Sets the upper stop of a pipette's plunger: 1.25 mm and 1 µL a turn. Datum: underside of the counter's plate, heights upward.
- Nut: M8 × 1.25, 7 mm long, top face at −17.25 mm.
- At 10 µL the screw's lower end lies at −25.5 mm; a clip of 6 mm outside diameter on the plunger rod rests against it.
- Plate and nut limit the range to 10.4 and 0.6 µL, 12.25 mm apart.
- Plunger rod: 3.5 mm with flats 2.6 mm apart. It slides through and turns the screw.
- Counter sleeve: must turn with the screw; its key lies from +2.4 to +6.4 mm, 5.06 mm across flats inside a 6.52 mm circle. The plate's hole is 6.64 mm.
- A rubber ring, 7 × 1.5 mm, rubs in a 9.8 mm bore to hold the setting, at 10 to 15% squeeze.
- Torque up to 0.3 N·m at the ends; steam at 121 °C.
- 20,000 a year.

The head fills what the travel leaves between plate and nut: 17.25 − 12.25 = 5 mm. Its upper face stops at the plate, its lower face at the nut. From the head's top to the lower end is 25 mm, which puts the clip's stop where it belongs.

I turn it from stainless 303, which cuts freely and bears steam. The rubber ring sits in a groove of 7.2 mm diameter in the 9.2 mm head: 1.3 mm of room, 13% squeeze.

A neck 6.4 mm across and 18 mm long passes the plate. Flats 5 mm apart over 16 mm of it keep the counter sleeve turning through the whole travel.

The rod needs a shaped hole, and a long one is hard to broach. So the lower part is bored to 4.6 mm, which clears the broach's corners, the neck is drilled 3.7 mm, which leaves the broach only its corners to cut there, and the rod is driven over only about 7 mm between them. That hole is 2.7 by 3.6 mm, 0.1 mm over the rod. A relief groove ends the thread under the head.

CAD program (OpenSCAD, mm):

```openscad
// Volume screw, upright. Heights here count from its lower end, which at 10 µL lies 25.5 mm below the underside of the counter's plate.

$fn = 96;

SCREW_D = 8;
SCREW_L = 25;
HEAD_D = 9.2;
HEAD_H = 5;
SCREW_BORE = 4.6;
DRIVE_L = 7;
RELIEF_D = 6.4;
RELIEF_W = 2;
GROOVE_D = 7.2;
GROOVE_W = 2;
// the screw's neck drives the counter
NECK_D = 6.4;
NECK_L = 18;
NECK_FLATS = 5;
NECK_FLATS_L = 16;
NECK_BORE = 3.7;
ROD_D = 3.5;
ROD_FLATS = 2.6;
DRIVE_PLAY = 0.1;  // of the rod in the volume screw
DRIVE_BORE = [ROD_D + DRIVE_PLAY, ROD_FLATS + DRIVE_PLAY];
SCREW_CHAMFER = 0.8;
NECK_CHAMFER = 0.4;
eps = 0.01;

head = SCREW_L - HEAD_H;
drive = SCREW_L - DRIVE_L;
top = SCREW_L + NECK_L;
groove = SCREW_L - (HEAD_H + GROOVE_W) / 2;

module body() {
    rotate_extrude()
        polygon([
            [0, 0],
            [SCREW_D / 2 - SCREW_CHAMFER, 0],
            [SCREW_D / 2, SCREW_CHAMFER],
            [SCREW_D / 2, head - RELIEF_W],
            [RELIEF_D / 2, head - RELIEF_W],
            [RELIEF_D / 2, head],
            [HEAD_D / 2, head],
            // for the friction ring
            [HEAD_D / 2, groove],
            [GROOVE_D / 2, groove],
            [GROOVE_D / 2, groove + GROOVE_W],
            [HEAD_D / 2, groove + GROOVE_W],
            [HEAD_D / 2, SCREW_L],
            [NECK_D / 2, SCREW_L],
            [NECK_D / 2, top - NECK_CHAMFER],
            [NECK_D / 2 - NECK_CHAMFER, top],
            [0, top]
        ]);
}

module neck_flats() {
    for (side = [-1, 1])
        translate([0, side * (NECK_FLATS + 1) / 2, top - NECK_FLATS_L / 2 + eps / 2])
            cube([NECK_D, 1, NECK_FLATS_L + eps], center = true);
}

// bores round the rod, from both ends
module bores() {
    rotate_extrude()
        polygon([
            [0, -eps],
            [SCREW_BORE / 2, -eps],
            [SCREW_BORE / 2, drive],
            [0, drive + 0.3 * SCREW_BORE]
        ]);
    rotate_extrude()
        polygon([
            [0, SCREW_L - 0.3 * NECK_BORE],
            [NECK_BORE / 2, SCREW_L],
            [NECK_BORE / 2, top + eps],
            [0, top + eps]
        ]);
}

difference() {
    body();
    neck_flats();
    bores();
    translate([0, 0, top / 2])
        cube([DRIVE_BORE[0], DRIVE_BORE[1], top + 2 * eps], center = true);
}
```
